- Two arm halves of a robot meet in a lap joint on each side: a 3.04 mm aluminium cheek outside, a 1.9 mm aluminium sheet inside, and behind them a block with M4 threads.
- Each side has two M4 screws, 39 mm apart. The brush axis is 238 mm from the joint.
- If the lift stalls against a blocked brush, each screw point sees up to about 670 N of shear, upward at one screw of a side and downward at the other.
- The joint must not shift: 0.25 mm of slip at the screws moves the brush by 3 mm.
- Both sheets can have matching holes reamed to 6 mm. The screw must still clamp them to the block.
- The joint comes apart for repair with ordinary keys.
- 400 a year.

Friction alone won't hold: a screw clamping with 2.5 kN at a friction of 0.15 resists 375 N, and 670 N may come. A sleeve round each screw takes the shear and adds no further fastening.

Its shank is 5.98 mm for a 6 mm reamed hole, with a 4.2 mm bore for the M4 screw. The section is π/4 x (5.98² - 4.2²) = 14.2 mm², so 670 N gives 47 MPa.

The shank is 4.7 mm long and the two sheets together 4.94. It crosses the joint but ends 0.24 mm short of the block, so the screw clamps the sheets and not the sleeve. A flange 9 mm across and 1 thick serves as the screw's washer.

Stainless 303 turns cleanly and doesn't rust in the joint. Each piece is turned and drilled from bar, and its flange faced in a second set-up.

CAD program (CadQuery, mm):

```python
"""Wrist dowel."""

import cadquery as cq

LEAD_IN = 0.2  # chamfer
WRIST_DOWEL = (6, 4.2, 4.7, 9)
DOWEL_FLANGE = 1
DOWEL_PLAY = 0.02


def hollow_dowel(d, bore, length, flange):
    """Takes the shear of a screwed joint in reamed holes; its flange, on z = 0, is the screw's washer."""
    shank = (
        cq.Workplane("XY")
        .circle((d - DOWEL_PLAY) / 2)
        .extrude(-length)
        .edges("%CIRCLE and <Z")
        .chamfer(LEAD_IN)
    )
    return (
        cq.Workplane("XY")
        .circle(flange / 2)
        .extrude(DOWEL_FLANGE)
        .edges("%CIRCLE")
        .chamfer(LEAD_IN)
        .union(shank)
        .faces(">Z")
        .workplane()
        .hole(bore)
        .edges("%CIRCLE")
        .edges(cq.selectors.RadiusNthSelector(0))
        .chamfer(LEAD_IN)
    )


result = hollow_dowel(*WRIST_DOWEL)
```
